Water leaves a pool cleaner's soft valve through this tube, which a nut draws up by 3 mm, and no more, to stretch the valve. Heights are from its lower end. The valve's silicone socket grips the first 22 mm, on a bore of about 28 mm. A cap lies from 44 to 58 mm, with a 35 mm bore and four keyways 2.4 mm wide that reach 37.8 mm across. The nut turns on the cap, has a 35 mm bore, and engages about 67 to 70 mm up; it pulls about 22 N and must not creep back, though the valve's beat shakes it. Four pawls on the cap click over ribs on the nut. From 226 mm the tube stands in a spigot of 32 mm bore, where suction must also pass round its outside. The whole tube is fitted through a 38 mm throat from below. Moulds can't unscrew; 60,000 are needed a year.

The 38 mm throat limits everything on the outside. The shoulder is 37.2 mm across and its top is at 41 mm, so it meets the cap after exactly 3 mm. Four keys above it slide in the cap's keyways and stop the nut from twisting the valve.

The thread has a coarse 4 mm pitch on 34.4 mm, which passes the cap's bore. It climbs at 2.2°, well under the friction angle of plastic on plastic, so it holds a steady 22 N by itself. The valve's pulses could still shake the nut back, and the cap's pawls prevent that. Four ramped barbs grip the silicone.

The tube is 28.4 mm outside and 244 mm long, and ends 18 mm inside the spigot. Four guide ribs, 31 mm across, centre it there and leave about 145 mm² for suction round it.

It is injection moulded in ABS. Two halves form the thread, so nothing unscrews, and two cores meet in the middle, where the bore narrows from 24.4 to 22 mm.

The part in FreeCAD (millimetres):

```python
"""Inner tube."""

import math
import FreeCAD as App
import Part
from FreeCAD import Vector

CARTRIDGE_AT, CARTRIDGE_L = 32, 172
CAP_L = 14
CAP_AT = CARTRIDGE_AT + CARTRIDGE_L - CAP_L
STRETCH = 3  # until the tube's shoulder meets the cap
THREAD_D = 34.4
THREAD_PITCH = 4
THREAD_FLANK = 15
THREAD_AT, THREAD_TURNS, THREAD_LAND = 206, 3, 1
DIAPHRAGM_AT = 28
DIAPHRAGM_L = 140
PIPE_AT, PIPE_L, PIPE_D, PIPE_BORE = 146, 244, 28.4, 24.4
PIPE_SHOULDER, PIPE_SHOULDER_D = CAP_AT - STRETCH - PIPE_AT, 37.2
PIPE_KEYS, PIPE_KEY_W, PIPE_KEY_L = 4, 2, 13  # they slide in the cap, so that the nut can't twist the diaphragm
HOSE_BORE = 32


def outline(points, y=0):
    """A closed outline on XZ, at the given y."""
    corners = [Vector(x, y, z) for x, z in points]
    return Part.makePolygon(corners + corners[:1])


def thread_ridge(crest, root, land, turns):
    """A right-hand ridge that starts on the x axis; root is the radius at which it is sunk into its wall."""
    half = land / 2 + abs(crest - root) * math.tan(math.radians(THREAD_FLANK))
    way = Part.Wire(Part.makeLongHelix(THREAD_PITCH, THREAD_PITCH * turns, crest, 0).Edges)
    profile = outline([(root, -half), (crest, -land / 2), (crest, land / 2), (root, half)])
    return way.makePipeShell([profile], True, True)


def pipe_barbs():
    r = PIPE_D / 2
    return [p for z in (0, 5, 10, 15) for p in ((r - 0.6, z), (r + 0.3, z + 4), (r - 0.6, z + 4.2))]


def pipe_bore():
    return [(PIPE_BORE / 2, 0), (PIPE_BORE / 2 - 1.2, PIPE_L / 2), (PIPE_BORE / 2, PIPE_L)]


def rib(points):
    return Part.Face(outline(points, -PIPE_KEY_W / 2)).extrude(Vector(0, PIPE_KEY_W, 0))


r, rim = PIPE_D / 2, PIPE_SHOULDER_D / 2
shoulder = [(r - 0.6, DIAPHRAGM_AT + DIAPHRAGM_L - PIPE_AT), (r, DIAPHRAGM_AT + DIAPHRAGM_L - PIPE_AT + 1), (r, PIPE_SHOULDER - 2.8), (rim, PIPE_SHOULDER - 2.5), (rim, PIPE_SHOULDER), (r, PIPE_SHOULDER + 0.1)]
key, guide = PIPE_SHOULDER + PIPE_KEY_L, HOSE_BORE / 2 - 0.5
thread = thread_ridge(THREAD_D / 2, r - 0.4, THREAD_LAND, THREAD_TURNS)
ribs = [  # a key for the cap, and a guide that centres the tube in the spigot and lets the suction by
    rib([(r - 1, PIPE_SHOULDER - 1), (rim - 0.1, PIPE_SHOULDER - 1), (rim - 0.1, key - 2), (r - 1, key + 1)]),
    rib([(r - 1, PIPE_L - 20), (guide, PIPE_L - 17), (guide, PIPE_L - 6), (r - 1, PIPE_L - 2)]),
]
section = outline([*pipe_barbs(), *shoulder, (r, PIPE_L - 0.6), (r - 0.6, PIPE_L), *reversed(pipe_bore())])
tube = Part.Face(section).revolve(Vector(0, 0, 0), Vector(0, 0, 1), 360)
tube = tube.multiFuse([s.rotated(Vector(0, 0, 0), Vector(0, 0, 1), k * 360 / PIPE_KEYS) for k in range(PIPE_KEYS) for s in ribs])

result = tube.fuse(thread.translated(Vector(0, 0, THREAD_AT - PIPE_AT)))
Part.show(result)
```
